A welding boom ends in an open tube of S355, 150 × 250 mm with walls of 8 mm and outer corners of 12 mm radius. The end has to be closed against flux dust, and it also has to carry two parts bins of up to 10 kg each, whose 3 mm backs are held by M6 × 12 bolts at 50 mm to either side of the tube's centre, 75 mm below it and 100 mm above it. Once the end is closed nobody can reach inside; twelve booms are built a year.

The bolts can't have nuts, since the inside is shut off, so the plate must hold their threads. I make it 8 mm thick, which gives M6 more than one diameter of thread. A 12 mm bolt through the bin's 3 mm back then stands 1 mm proud inside, where it harms nothing.

The outline follows the tube, 150 × 250 mm with 12 mm corners, so the weld runs round a flush edge and nothing juts out to catch a sleeve or a cable. All four holes open into the tube's hollow, 14 mm or more inside its walls. Two full bins weigh about 200 N, which is nothing for four M6 bolts.

It is laser-cut from S355 like the tube, and then drilled and tapped in a jig.

The model, in FreeCAD:

```python
"""Boom cap."""

import FreeCAD as App
import Part
from FreeCAD import Vector


def grid(xs, ys):
    return [(x, y) for x in xs for y in ys]


def both(size):
    return (-size, size)


BOOM_W = 150
BOOM_H = 250
BOOM_WALL = 8
BOOM_Z = 2385
CAP_T = 8
BIN_Z = (2215, 2390)
BIN_SCREWS = grid(both(50), (95,))


def holes(shape, d, points):
    """Through holes."""
    box = shape.BoundBox
    drills = [
        Part.makeCylinder(d / 2, box.ZLength + 2, Vector(x, y, box.ZMin - 1))
        for x, y in points
    ]
    return shape.cut(drills)


def moved(points, by):
    return [(x + by[0], y + by[1]) for x, y in points]


def plate(xs, ys, t, radius):
    """A rectangular blank on z = 0."""
    blank = Part.makeBox(xs[1] - xs[0], ys[1] - ys[0], t, Vector(xs[0], ys[0], 0))
    corners = [e for e in blank.Edges if e.BoundBox.ZLength > t / 2]
    return blank.makeFillet(radius, corners)


cap = plate(both(BOOM_W / 2), both(BOOM_H / 2), CAP_T, 1.5 * BOOM_WALL)
cap = holes(cap, 6, [point for z in BIN_Z for point in moved(BIN_SCREWS, (0, z - BOOM_Z))])

result = cap
Part.show(result)
```
